Current and water both have to get through a thin gap in an electrolyzer cell. This part fills the gap between a flat metal plate and a slotted sheet.

- Window around it: 46.3 × 34.3 mm, corner radius 2.65 mm. Water arrives along the lower edge and leaves along the upper one.
- Slotted sheet on top: 46 × 31 mm, centred, with 15 upright slots 1.5 mm wide, 3 mm apart, ending at y = ±14. They have no other inlet.
- Gap: 0.4 mm nominal. The layers vary, so sizes 0.1 mm thinner and thicker are wanted too.
- Current: 20 A, plate to sheet. Pressure on the faces: up to 5.3 MPa.
- Medium: deionised water with oxygen, or hydrogen, up to 70 °C.
- It should work either way up, as it is dropped in by hand.

Yearly need: 2,000.

It has to feed each upright slot from the window's edge and still carry current. I cut it by laser from 0.4 mm titanium, which stands oxygen and pure water, and coat it with platinum for contact. The same outline cut from 0.3 or 0.5 mm sheet gives the other sizes.

The part is 46 × 31 mm, which leaves a header 1.65 mm high above and below. Its corners meet the window's corner radii after sliding about 0.3 mm, so neither header can close.

Fifteen notches in each long edge line up with the upright slots. They are 1.5 mm wide and reach in to y = ±12, so each overlaps its slot by 2 mm. Between them lie seven cross slots, 43.5 mm long, which link all the upright slots, so a blocked one is bypassed. The bars between the cross slots carry current wherever they meet the sheet above.

The pattern is symmetric both ways, so it cannot be put in wrongly.

CAD program (FreeCAD, mm):

```python
"""Cross mesh. The ply on the plate: its notches lead from the headers into the upright slots, and its own slots link these."""

import FreeCAD as App
import Part
from FreeCAD import Vector

ACTIVE_W, ACTIVE_H, ACTIVE_R = 46, 34, 2.5  # the window less 0.15 all round; the headers are then taken off its height
MESH_T = 0.4
SLOT_W, SLOT_PITCH, SLOT_COLUMNS, SLOT_ROWS, NOTCH_L = 1.5, 3, 15, 7, 3.5
HEADER_H = 1.5  # spreads the flow along the meshes' edge
MESH_H = ACTIVE_H - 2 * HEADER_H


def centred_box(width, height):
    return Part.makeBox(width, height, MESH_T, Vector(-width / 2, -height / 2, 0))


def slot(center_to_center, x, y, angle=0):
    h, r = center_to_center / 2, SLOT_W / 2
    wire = Part.Wire([
        Part.LineSegment(Vector(-h, -r, 0), Vector(h, -r, 0)).toShape(),
        Part.Arc(Vector(h, -r, 0), Vector(h + r, 0, 0), Vector(h, r, 0)).toShape(),
        Part.LineSegment(Vector(h, r, 0), Vector(-h, r, 0)).toShape(),
        Part.Arc(Vector(-h, r, 0), Vector(-h - r, 0, 0), Vector(-h, -r, 0)).toShape(),
    ])
    solid = Part.Face(wire).extrude(Vector(0, 0, MESH_T))
    solid.Placement = App.Placement(Vector(x, y, 0), App.Rotation(Vector(0, 0, 1), angle))
    return solid


active = centred_box(ACTIVE_W, ACTIVE_H)
corners = [e for e in active.Edges if e.BoundBox.ZLength > MESH_T / 2]
active = active.makeFillet(ACTIVE_R, corners)
mesh = active.common(centred_box(ACTIVE_W, MESH_H))

slots = []
for i in range(SLOT_COLUMNS):
    x = (i - (SLOT_COLUMNS - 1) / 2) * SLOT_PITCH
    for y in (-MESH_H / 2, MESH_H / 2):
        slots.append(slot(2 * NOTCH_L - SLOT_W, x, y, 90))
for i in range(SLOT_ROWS):
    y = (i - (SLOT_ROWS - 1) / 2) * SLOT_PITCH
    slots.append(slot((SLOT_COLUMNS - 1) * SLOT_PITCH, 0, y))

result = mesh.cut(slots)
Part.show(result)
```
